A toy car has two dummy tail lamps. Each black lamp cup needs a red lens that closes it and looks like a real lamp from behind.

The datum is the plane of the cup's rim.
- The cup is 15.8 mm across outside. Its round seat is 13.2 mm across and 2 mm deep. Below the seat the cup narrows to 12.4 mm at its floor, 6.4 mm under the rim.
- A boss 7.8 mm across, with a pin's end in it, rises in the middle of the cup up to the datum.
- Nothing stands behind the lens.
- It must go in by hand without glue, stay in during play and bear a 5 N knock from behind.
- It has no bulb and sees only indoor use.
- Production is 100,000 a year.

Polycarbonate takes a lamp-like red and stays tough in a thin wall, so I mould the lens in it as a shallow dome with a spigot.

The dome matches the cup's 15.8 mm and rises 3.4 mm, with a 1.3 mm skin. Its rim lies on the cup's, so a knock from behind goes straight into the cup and not into the press fit.

The spigot is 13.28 mm across in the 13.2 mm seat. That 0.08 mm of interference is a strain of 0.6% at most, shared between the two pieces, and holds the lens without glue. It does so only if both diameters are moulded to ±0.02 mm, which keeps the interference between 0.04 and 0.12 mm and the shared strain under 1%. At the usual ±0.05 mm some lenses would have 0.02 mm of play and fall out. It is 1.8 mm long, so it stops 0.2 mm short of the seat's end, where the cup starts to narrow, and the rim always closes. Its end is chamfered to lead it in.

The spigot's wall is 1.2 mm and the middle is hollow, which clears the boss and the pin. The mould is a plain two-part one, parted at the rim.

CAD program (CadQuery, mm):

```python
"""Tail lens. A dish on z = 0, with a spigot that presses into the lamp."""

import math

import cadquery as cq

SKIN_T = 1.3
TAIL_LAMP_D, LENS_SEAT_D, LENS_H = 15.8, 13.2, 3.4

r, seat = TAIL_LAMP_D / 2, LENS_SEAT_D / 2 + 0.04


def dome_mid(top, x, z):
    """Middle of the arc that leaves (0, top) level and ends at (x, z)."""
    drop = top - z
    radius = (x**2 + drop**2) / (2 * drop)
    angle = math.atan2(drop, x)
    return radius * math.sin(angle), top - radius * (1 - math.cos(angle))


result = (
    cq.Workplane("XZ")
    .moveTo(0, LENS_H)
    .threePointArc(dome_mid(LENS_H, r, 0.8), (r, 0.8))
    .lineTo(r, 0)
    .lineTo(seat, 0)
    .lineTo(seat, -1.5)
    .lineTo(seat - 0.3, -1.8)
    .lineTo(seat - 1.2, -1.8)
    .lineTo(seat - 1.2, 0.9)
    .threePointArc(dome_mid(LENS_H - SKIN_T, seat - 1.2, 0.9), (0, LENS_H - SKIN_T))
    .close()
    .revolve(360, (0, 0, 0), (0, 1, 0))
)
```
